Where the rod of a robot's spring balancer leaves its can, it needs a guide in the front plate. The plate is 20 mm thick with a 52 mm bore; take its outer face as datum. The chromed rod is 39.9 mm in diameter and slides 260 mm at up to 0.55 m/s. Its eye comes within 10 mm outside the datum, and the piston, in an overrun, within about 90 mm inside it. Friction in the eye bends the rod with up to 45 N m. Spatter and dust are about, so a 40 x 48 x 4 mm wiper must sit at the outer end. Yearly need: 400.

A sliding steel rod under a bending moment wants a long bearing of a softer metal, so this is a phosphor bronze bush, turned in two set-ups.

The running bore is 72 mm long. Taking the 45 N m as a couple about 48 mm apart gives 0.9 kN at each end, roughly 0.7 MPa over half the length less a 4 mm grease groove.

At 0.55 m/s the bronze must run on grease, and a plain bore has nothing to hold any. So two grooves 4 mm wide and 1 mm deep run round the bore, their middles 24 and 44 mm behind the datum. They are packed with grease at assembly, about 1 cm3 in all, which the rod's stroke spreads over the bore. To renew it, the arm is set upright and the can's rear cover, which bears no spring load, is taken off; a side-spraying lance through the piston's vents greases the rod, and the next strokes carry the grease into the bore.

The body is 52.09 mm across, a 0.09 mm press in the plate. Pressing can close the bore by as much, so it is turned to 40.05 mm; at worst 0.06 mm of play remains on the rod.

A 70 mm flange, 6 mm thick, stops the bush against the plate and stays 4 mm clear of the eye. A recess 48 mm wide and 4 mm deep in the flange end takes the wiper. The inner end lies 70 mm behind the datum, 20 mm short of the piston.

The model, in CadQuery:

```python
"""Guide bush, along x: the plate's outer face, the datum, is at x = -282, and the inside of the can lies toward +x."""

import cadquery as cq

HEAVY_PRESS = 0.09
SLIP = 0.05

CAN_PLATE_X = -282
GUIDE_D = 52
ROD_D = 40
GREASE_GROOVES, GREASE_WIDTH, GREASE_DEPTH = (24, 44), 4, 1  # in the bore: their middles behind the datum; packed with grease at assembly

# flange, then the spigot pressed into the plate
piece = (
    cq.Workplane("YZ", origin=(CAN_PLATE_X - 6, 0, 0))
    .circle(70 / 2)
    .extrude(6)
    .faces(">X")
    .edges()
    .chamfer(0.5)
    .faces(">X")
    .workplane()
    .circle((GUIDE_D + HEAVY_PRESS) / 2)
    .extrude(-212 - CAN_PLATE_X)
)

# rod bore with its recess in the flange; outer corners and mouths get a lead-in chamfer
piece = (
    piece.faces("<X")
    .workplane()
    .cboreHole(ROD_D + SLIP, 48, 4)
    .faces("<X or >X")
    .edges()
    .chamfer(0.5)
)

for middle in GREASE_GROOVES:
    start = CAN_PLATE_X + middle - GREASE_WIDTH / 2
    groove = (
        cq.Workplane("YZ", origin=(start, 0, 0))
        .circle((ROD_D + SLIP) / 2 + GREASE_DEPTH)
        .extrude(GREASE_WIDTH)
    )
    piece = piece.cut(groove)

result = piece
```
